A torch cable up to 30 mm thick passes down through the last joint of a welding robot, and something fixed must keep it off the turning gears and keep their grease off it. Heights are measured down from the underside of the wrist's roof, which has a 40 mm bore, 11.3 mm long, open above. Below it turn a gear of 37 mm bore, then a reducer of 41 mm bore, then the tool flange. The gear's top is 3 mm down, but sunk within 56 mm across; there its screw heads, from 42 mm across outward, reach up to 3.2 mm down. The flange holds a lip seal for a 35 mm shaft, from 68 to 72 mm down with its lip at 69 mm, and narrows to 31.5 mm at 73.5 mm. It turns at about 40 rpm. The cable enters from above at a slant, with welding dust. Quantity 600 a year.

The seal sets the outside at 35 mm and the cable wants all it can get inside. A 32 mm bore leaves a 1.5 mm wall, 1 mm of air inside the turning gear, and a bore just wider than the flange below. In 42CrMo4 so thin a tube stays round, and the seal's lip with dust under it wears steel more slowly than aluminium. It is turned from hollow bar, plunge-ground where the lip runs, since turning marks would carry grease past it, and blackened.

The top is 40.06 mm across and presses into the roof from below, up to a collar 1.5 mm thick and 44 mm across, which clears the gear's screw heads by 1.7 mm. Its rim then stands 1.7 mm above the roof's bore. The mouth flares from 32 to 39 mm over 8.5 mm for the slanting cable, in two cones. Plain cones would chafe it on three edges, where the surface turns by 56 degrees at the rim, 23 between the cones and 11 at the bore. So the rim is rounded to 0.8 mm, which is about all that its narrow face has room for, and the other two edges to 5 mm.

The lower end stops 73 mm down. That carries it 1 mm past the seal and leaves 0.5 mm to the turning flange. A taper over the last 2 mm opens the lip during assembly, and leaves the full 35 mm where the lip runs.

The part in build123d (millimetres):

```python
"""J6 sleeve."""

from typing import NamedTuple
from build123d import *

LEAD = 0.5  # lead-in chamfer of seats and pilots


def facing(way, *origin):
    """A plane that looks along a signed axis. Its x is the next axis in turn: y for X, z for Y, x for Z."""
    axis, sign = "XYZ".index(way[1]), 1 if way[0] == "+" else -1
    return Plane(origin, x_dir=[k == (axis + 1) % 3 for k in range(3)], z_dir=[sign * (k == axis) for k in range(3)])


class Seat(NamedTuple):
    """A bored seat that enters the plane at its origin."""
    plane: Plane
    d: float
    depth: float


def outline_of(points, plane=Plane.XY):
    """A sketch through corners (u, v), or (u, v, radius) where one is rounded."""
    with BuildSketch(plane) as sketch:
        twice_area = sum(a[0] * b[1] - a[1] * b[0] for a, b in zip(points, [*points[1:], points[0]]))
        Polygon(*[p[:2] for p in (points if twice_area > 0 else points[::-1])], align=None)
        for u, v, radius in (p for p in points if len(p) == 3):
            fillet(sketch.vertices().sort_by_distance((u, v))[0], radius)
    return sketch.sketch


def turned(points, plane=Plane.XY):
    """The solid that a half section (radius, height) sweeps about the plane's normal."""
    with BuildPart() as solid:
        revolve(outline_of(points, Plane(plane.origin, x_dir=plane.x_dir, z_dir=-plane.y_dir)), Axis(plane.origin, plane.z_dir))
    return solid.part


RING_GROOVE = (3.4, 2)


class Wave(NamedTuple):
    """Closed hollow strain wave unit with a crossed roller bearing. Its flange seats on z = 0, the output looks to +z."""
    flange_d: float
    flange: float
    pcd: float
    screw: int
    body: float
    depth: float
    out: float
    bore: float
    output: float
    output_pcd: float
    output_screw: int
    input_d: float
    input_pcd: float
    input_screw: int
    input_end: float


WAVE_J5 = Wave(115, 9, 102, 4, 90, 27.5, 21, 29, 76, 57, 4, 42, 35.5, 3, 34.5)
WAVE_J6 = WAVE_J5._replace(flange_d=124, flange=11, pcd=112, screw=6, bore=41, output_pcd=66, input_d=54, input_pcd=47.5)  # the large-bore series, for the torch's lead
J6_TOP = -60
J6_UNDER = -97
J6_RING = 16
GEAR_ROOF = -68
SLEEVE_D = 40
SLEEVE_SEAT = Seat(facing("-Z", 0, 0, GEAR_ROOF), SLEEVE_D, J6_TOP + 5 - GEAR_ROOF)
SLEEVE_BORE = 32
LIP_SEAL = (35, 42, 4)


def sleeve_section():
    """Half section (radius, z). z = 0 is the underside of the wrist's roof and z runs down, so the mouth lies at negative z."""
    inner, press, outer, top = SLEEVE_BORE / 2, SLEEVE_D / 2 + 0.03, LIP_SEAL[0] / 2, -SLEEVE_SEAT.depth
    end = GEAR_ROOF - J6_UNDER + J6_RING + WAVE_J6.out + RING_GROOVE[1] + LIP_SEAL[2] + 1
    mouth = [(inner, top + 8, 5), (inner + 1, top + 3, 5), (press - 1, top, 0.8)]  # flared for the torch's lead, and rounded so that no edge chafes it
    return [*mouth, (press - LEAD, top), (press, top + LEAD), (press, 0), (press + 2, 0), (press + 2, 1.5), (outer, 1.5), (outer, end - 2), (outer - 0.7, end), (inner, end)]


with BuildPart() as sleeve:
    add(turned(sleeve_section()))

result = sleeve.part
```
